- Holds the lower side edge of a robot's rear shell. The shell is lowered on from above and fastened from outside, so nobody can reach behind it.
- Datum: the top of a level plastic flange, below the point where the shell's inner face is fixed.
- An M6 screw goes down through the flange, 24 mm inboard of that face.
- The shell is fixed with one M5 screw, 23 mm above the flange. Its face leans inboard by 2.6° there.
- Someone pulling at the shell loads each of these with 100 N outward.
- Damp air inside the covers.
- 600 a year are needed.

The piece joins a level flange to a nearly upright shell, so it is an angle: one strip, laser-cut and folded once, in stainless 304, which needs no paint in damp air.

It is 30 mm wide and 3 mm thick. The pull gives 100 × 23 = 2,300 N mm. At the foot's screw hole 23.4 mm of width remains, so even the full moment there gives only 2,300 / 35 = 66 MPa.

The upright leans by the shell's 2.6°, so the shell lies flat on it and isn't drawn out of shape by its screw. It ends 14 mm above the fixing.

Since nobody can hold a nut behind the shell, the upright has a 7 mm hole for an M5 rivet nut. The foot has a 6.6 mm clearance hole 24 mm inboard and runs 12 mm past it.

The part in CadQuery (millimetres):

```python
"""Side lug."""

import math
import cadquery as cq

CLEAR = {3: 3.4, 4: 4.5, 5: 5.5, 6: 6.6, 8: 9, 10: 11}  # ISO 273 clearance holes
NUT_HOLE = {5: 7, 6: 9, 8: 11}
LUG_W, LUG_FOOT = 30, 24
PLATE = 3

height, lean = 23.106, 0.04561  # rivet nut above the underside of the foot, slope of the upright
slant = math.hypot(1, lean)
top = height + 14
heel = (height * lean, 0)
inner = ((height - PLATE) * lean - PLATE * slant, PLATE)

# The section of the bent sheet
lug = (
    cq.Workplane("YZ")
    .polyline([
        (-LUG_FOOT - 12, 0),
        heel,
        (-14 * lean, top),
        (-14 * lean - PLATE / slant, top - PLATE * lean / slant),
        inner,
        (-LUG_FOOT - 12, PLATE),
    ])
    .close()
    .extrude(LUG_W / 2, both=True)
)

# The bend has the inside radius PLATE
lug = lug.edges(cq.selectors.NearestToPointSelector((0, *heel))).fillet(2 * PLATE)
lug = lug.edges(cq.selectors.NearestToPointSelector((0, *inner))).fillet(PLATE)

nut_hole = (
    cq.Workplane(cq.Plane(origin=(0, 0, height), xDir=(1, 0, 0), normal=(0, 1, lean)))
    .circle(NUT_HOLE[5] / 2)
    .extrude(PLATE, both=True)
)
foot_hole = (
    cq.Workplane("XY", origin=(0, -LUG_FOOT, 0))
    .circle(CLEAR[6] / 2)
    .extrude(PLATE)
)

result = lug.cut(nut_hole).cut(foot_hole)
```
